Sixty of these a year stiffen the roof of a machine enclosure, on the line between two extractor fans whose axes are 1400 mm apart. The roof there is 2 mm steel sheet; its middle panel is 960 mm wide, centred between the fans, and butts against the panels that carry them. Each fan with its terminal box needs a free circle of 393 mm diameter, and the part has to keep the sheet from drumming as the fans run; it carries only the sheet's own weight, about 60 N.

A thin sheet drums because it has almost no bending stiffness, so the part needs height more than mass. A 30 x 20 x 2 mm tube laid flat on the sheet gives 10,200 mm⁴, its rounded corners allowed for, while a 30 mm strip of the 2 mm sheet alone has 20 mm⁴. The 30 mm side lies down and gives two edges for short welds.

Length comes from the fans. At 1000 mm the rib ends 200 mm from each fan axis and leaves 3.5 mm to the free circle. It also reaches 20 mm past the middle panel at each end, so it bridges both panel joints.

The 60 N of sheet weight would cause about 7 MPa over the full length, which doesn't matter. The tube is S235, sawn square, with no holes or end work, and short stitch welds keep the sheet from warping.

CAD program (CadQuery, mm):

```python
"""Fan rib inner."""

import cadquery as cq

ROOF_RIB = (30, 20, 2)
FAN_X = 700
FAN_GAP = 200


def bar(stock, length):
    """A box stock bar, centred along x."""
    w, h, wall = stock
    outer = cq.Workplane("XY").box(length, w, h).edges("|X").fillet(2 * wall)
    inner = (
        cq.Workplane("XY")
        .box(length, w - 2 * wall, h - 2 * wall)
        .edges("|X")
        .fillet(wall)
    )
    return outer.cut(inner)


result = bar(ROOF_RIB, 2 * (FAN_X - FAN_GAP))
```
